Round the outside of a small mower deck runs a plastic ring that fends off tree trunks and also slides over the ground. Three of these parts hold each ring.

- The deck's skirt is upright steel sheet, 3 mm thick. The ring's flat top lies level with the skirt's lower edge.
- Each fixing screw stands 20 mm outside the skirt and goes in from below. It is an M6 x 20 with a 1.6 mm washer, and 10 mm of plastic lies under the washer.
- The ring wears and must come off from below with one tool.
- Load: the mower's 130 N may rest on one fixing, and three times that on bumps, upward.
- Stones, wet grass, constant rubbing.
- 120 a year.

With the screw driven from below and a single tool allowed, the thread has to be in the tab. Of the screw's 20 mm, washer and plastic use 11.6, so 8.4 mm is left. An 8 mm plate uses nearly all of that.

Bending asks for much less. 390 N at 20 mm from the skirt is 7.8 N m, and the 40 mm wide root has 40 x 8² / 6 = 427 mm³: 18 MPa.

The tab is S235, laser-cut with one M6 thread, and welded to the skirt with its underside level with the skirt's lower edge. The ring therefore lies flat against both. The 40 mm width gives a long weld on the thin sheet.

It reaches 32 mm out, 12 mm past the screw, and its outer corners are rounded to 12 mm so that they do not catch on stems.

The model, in CadQuery:

```python
"""Guard tab."""

import cadquery as cq

SHELL_R = 210
GUARD_BOLT_R = 230
GUARD_TAB = (40, 8)

GUARD_BOLT_OUT = GUARD_BOLT_R - SHELL_R


def make_guard_tab():
    return (
        cq.Workplane("XY")
        .box(GUARD_BOLT_OUT + 12, *GUARD_TAB, centered=(False, True, False))
        .edges("|Z and >X")
        .fillet(12)
        .moveTo(0, 0)
        .cut(
            cq.Workplane("XY")
            .center(GUARD_BOLT_OUT, 0)
            .circle(6 / 2)
            .extrude(GUARD_TAB[1])
        )
    )


result = make_guard_tab()
```
